On the end of a gearbox shaft, clamp the washer that retains a handwheel, and cover the shaft's thread, because hands work close by while the shaft turns at 111 rpm. Measured outward from the washer's front face, 82 mm across with a 21 mm hole, the M20 thread stands out 26 mm, and the front of the wheel's rim lies at 51 mm with the wheel in its outer position; a spanner comes in from the front, inside the rim. The washer passes on 42 N from a spring and up to 200 N from an operator's pull, the air is damp, and 20 pieces a year are wanted.

Because the end spins near the operator's hands, I make a closed, round cap nut and not an open hexagon. It is turned from C45 and zinc-plated against the damp.

The M20 thread is blind and 30 mm deep. The shaft fills 26 mm of it, 1.3 times its diameter, and 4 mm remain, so the nut tightens on the washer before it could bottom on the shaft.

The body is 52 mm across and 46 mm long, which keeps its end 5 mm behind the rim's front when the wheel is out. Both ends have 3 mm chamfers, so the end near the hands has no sharp rim.

Two flats 46 mm apart take the spanner. They cover only the 18 mm next to the washer, and the part nearest the hands stays round.

The model, in OpenSCAD:

```openscad
// Handwheel nut.

$fn = 96;

SIDES = [-1, 1];
WHEEL_NUT_D = 52;
WHEEL_NUT_L = 46;
WHEEL_NUT_FLATS = 46;
WHEEL_NUT_FLAT_L = 18;
WHEEL_NUT_DEPTH = 30;
WHEEL_NUT_EDGE = 3;
THREAD_D = 20;
THREAD_PITCH = 2.5;
eps = 0.01;


// A cylinder chamfered at both ends.
module shaft(d, l, edge) {
    rotate_extrude()
        polygon([
            [0, 0], [d / 2 - edge, 0], [d / 2, edge],
            [d / 2, l - edge], [d / 2 - edge, l], [0, l]
        ]);
}


// Threads from the face, along z by depth; the drill runs three pitches further.
module tapped(d, pitch, depth) {
    translate([0, 0, -eps]) {
        cylinder(d = d, h = depth + eps);
        cylinder(d = d - pitch, h = depth + 3 * pitch + eps);
    }
}


module flats(across, l) {
    for (side = SIDES)
        translate([side * across, 0, (l - eps) / 2])
            cube([across, 2 * across, l + eps], center = true);
}


difference() {
    shaft(WHEEL_NUT_D, WHEEL_NUT_L, WHEEL_NUT_EDGE);
    flats(WHEEL_NUT_FLATS, WHEEL_NUT_FLAT_L);
    tapped(THREAD_D, THREAD_PITCH, WHEEL_NUT_DEPTH);
}
```
